Please design the deck at one end of a battery cart for 10 t coils; we need 120 a year. Measure x along and y across from the cart's middle, in mm. It meets the two middle decks on a 152.4 wide beam centred at x = 365, and ends at the skirts' inner faces: x = 1,543.65 and y = ±1,193.65. A flush hatch, 1,560 x 796 with corners of 5, is centred on the cart. Deck and hatch share beams 101.6 wide at y = ±400 and 152.4 wide at x = 780. Two load supports stand at (1,285, ±745), each on six M16 bolts: three at 130 along x, in rows 526 apart. They must also fit in five places further inward, 130 apart. Plates 25.4 thick lie under all these bolts. At worst each support brings 49 kN down and 44 kN outward. It works outdoors.

The deck has to pass the supports' forces into the frame and leave room for the hatch. I cut it as one C-shaped piece from 12.7 mm S355, so no seam runs beside the supports.

The notch is one end of a 1,564 x 800 opening, which leaves 2 mm all round the hatch; its corners are 7 to match. The deck's edge then lies on 51 mm of each long beam and 74 mm of the cross one, and the hatch has the rest.

Six places for each support need eight holes in each of four rows: 32 M16 threads, from x = 505 to 1,415. The outward force is 44 / 6 = 7.3 kN a bolt, or 7,300 / (16 x 12.7) = 36 MPa of bearing pressure. The threads are tapped after welding, in one pass through deck and lower plate, so that both are in line. Everything else is a laser-cut outline.

CAD program (CadQuery, mm):

```python
"""Deck end. The wedges' threads are tapped after welding, in line through the deck and the seat plates."""

import cadquery as cq

T6 = 6.35
T13 = 12.7
LENGTH = 3100
WIDTH = 2400
INNER_X, INNER_Y = LENGTH / 2 - T6, WIDTH / 2 - T6
CRADLE_X, WEDGE_Y, SPARE_HOLES = 1285, 745, 5  # each row of the wedges' threads goes on inward, for shorter loads
HATCH_L, HATCH_GAP, HATCH_R = 1560, 2, 5  # a flush lid over the battery and its fuses
LONG_Y = 400
CROSS_X = 365
BOLT_X, BOLT_Y = 130, 263

DECK_HOLES = [(CRADLE_X + i * BOLT_X, j * WEDGE_Y + k * BOLT_Y) for j in (-1, 1) for k in (-1, 1) for i in range(-1 - SPARE_HOLES, 2)]

hatch = (
    cq.Workplane("XY")
    .rect(HATCH_L + 2 * HATCH_GAP, 2 * LONG_Y)
    .extrude(T13)
    .edges("|Z")
    .fillet(HATCH_R + HATCH_GAP)
)

deck = (
    cq.Workplane("XY")
    .center((INNER_X + CROSS_X) / 2, 0)
    .rect(INNER_X - CROSS_X, 2 * INNER_Y)
    .extrude(T13)
    .cut(hatch)
    .faces(">Z")
    .workplane(origin=(0, 0, T13))
    .pushPoints(DECK_HOLES)
    .hole(16)
)

result = deck
```
